One finger, pressing down, must release the hinged cartridge of a pump head, and the same latch must snap shut by itself when the cartridge is pushed home. With x and y from the rotor's axis, it turns on a 2 mm pin at (45, 42.5) in a 4.2 mm slot of the cartridge and grips a fixed 6 mm rod at (45, -10) from the rotor's side, running down inside a cartridge leg whose inner face is at x 39.8 and whose outer face, at x 52, can stop its swing; a 4 mm spring at x 38.5 presses down on it at y 42.5 with 12.6 N. A tube up to 4.8 mm across passes through its plane at y 3, the panels either side are 13 mm apart, the cartridge pulls up on it with as much as 30 N, ethanol is wiped over it, and 2,000 are needed a year.

The tube runs straight through the latch's place, so the latch is a fork: two prongs with a 5 mm slot between them, joined above the tube. Glass-filled PPS, injection moulded, keeps it stiff and stands ethanol.

The barb hooks under the rod from the inside and reaches 1.6 mm past its centre. Its seat has no draft, so both prongs bear across their width. The pull acts 8 mm beside the prongs: 30 × 8 / 33 = 7 MPa in bending, which is low for this material.

A tab reaches out to x 61.5. Pressing it down relieves the barb and swings it inward together, so friction can't lock it. At 6° the tip clears the rod's side by 1.2 mm.

Below the barb, a slope lets the rod push the latch aside on closing. A spigot on top holds the spring.

The model, in build123d:

```python
"""Latch. Its barb hooks under the rod from inside, so that a finger on the tab both unloads the barb and swings it clear."""

from math import cos, radians, sin
from build123d import *

CUT = Mode.SUBTRACT
DRAFT = 1
ROD_D = 6
ROD_X = 45
ROD_V = -10
TUBE_V = 3
CART_X = 52
CART_HALF = 6
FORK = 4.2
TUBE_SLOT = 5
LATCH_PIN = (ROD_X, 42.5)
PIN_D = 2
LEG_X = 39.8
TAB = (61.5, 22.5)
TAB_T = 3
LATCH_OPEN = 6
BARB = 1.6
BARB_PRELOAD = 0.04  # the latch is drawn unloaded: the squeezed tube pulls its barb against the rod, and stretches it so far
SPRING_X = 38.5
SPRING_V = 42.5


def rod(d, start, end, at=(0, 0)):
    return Solid.make_cylinder(d / 2, abs(end - start), Plane((*at, min(start, end))))


def round_corners(sketch, corners):
    """Rounds the corners (x, y, radius) of the sketch that is being drawn."""
    for x, y, radius in corners:
        fillet(sketch.vertices().sort_by_distance((x, y, 0))[0], radius)


def outline(points):
    """A face through points (x, y), or (x, y, corner radius)."""
    with BuildSketch() as sketch:
        Polygon(*[p[:2] for p in points], align=None)
        round_corners(sketch, [p for p in points if len(p) == 3])
    face = sketch.face()
    return face if face.normal_at().Z > 0 else -face


def fork(x0, x1, top, width=FORK):
    """The slot between the cheeks of the cartridge or latch, open downward."""
    with BuildPart() as slot:
        with BuildSketch(Plane.XZ.offset(-top)), Locations(((x0 + x1) / 2, 0)):
            Rectangle(x1 - x0, width)
        extrude(amount=top + 40, taper=-0.6)
    return slot.part


def latch_slot():
    """The tube passes between the latch's prongs, under a rounded bridge."""
    roof = TUBE_V + TUBE_SLOT / 2
    with BuildPart() as slot:
        add(fork(32, CART_X, roof + 3, TUBE_SLOT))
        extrude(outline([(31, roof + 4), (37.5, roof, 8), (CART_X + 2, roof), (CART_X + 2, roof + 4)]), amount=CART_HALF, both=True, mode=CUT)
    return slot.part


(x, v), barb, under, turn = LATCH_PIN, ROD_V - ROD_D / 2 + BARB_PRELOAD, TAB[1] - TAB_T, radians(LATCH_OPEN)
root = x + (CART_X - x + (v - under) * sin(turn)) / cos(turn)  # meets the leg when open
prongs = [(34.3, 10.5, 1), (34.3, -16, 5), (36.5, -24.5, 1), (39.3, -24.5, 1), (ROD_X + BARB, barb - 1), (ROD_X + BARB, barb), (LEG_X, barb, 0.8), (LEG_X, 10.5)]
web = [(35, 8), (LEG_X, 8), (47, 12), (TAB[0] - 1.5, under + 0.5), (TAB[0] - 1.5, TAB[1]), (49, TAB[1], 0.5), (49, v + 3.8, 3.5), (41.3, v + 3.8, 3.5),
       (41.3, SPRING_V), (36.6, SPRING_V), (36.6, 39), (38.5, 30, 10), (35, 11)]
with BuildPart() as latch:
    for points in (prongs, [(root, under), (TAB[0], under, 1), (*TAB, 1), (root, TAB[1])]):
        extrude(outline(points), amount=CART_HALF, both=True, taper=DRAFT)
    extrude(outline(web), amount=FORK / 2 - 0.1, both=True)
    with Locations((ROD_X, barb - 0.25)):  # the seat has no draft, so that both prongs bear across their width
        Box(2 * BARB - 0.3, 0.5, 2 * CART_HALF)
    add(Plane.XZ * rod(2.4, 1 - SPRING_V, -SPRING_V - 2, (SPRING_X, 0)))  # spigot for the spring
    add([latch_slot(), rod(PIN_D + 0.15, -CART_HALF, CART_HALF, LATCH_PIN)], mode=CUT)

result = latch.part
```
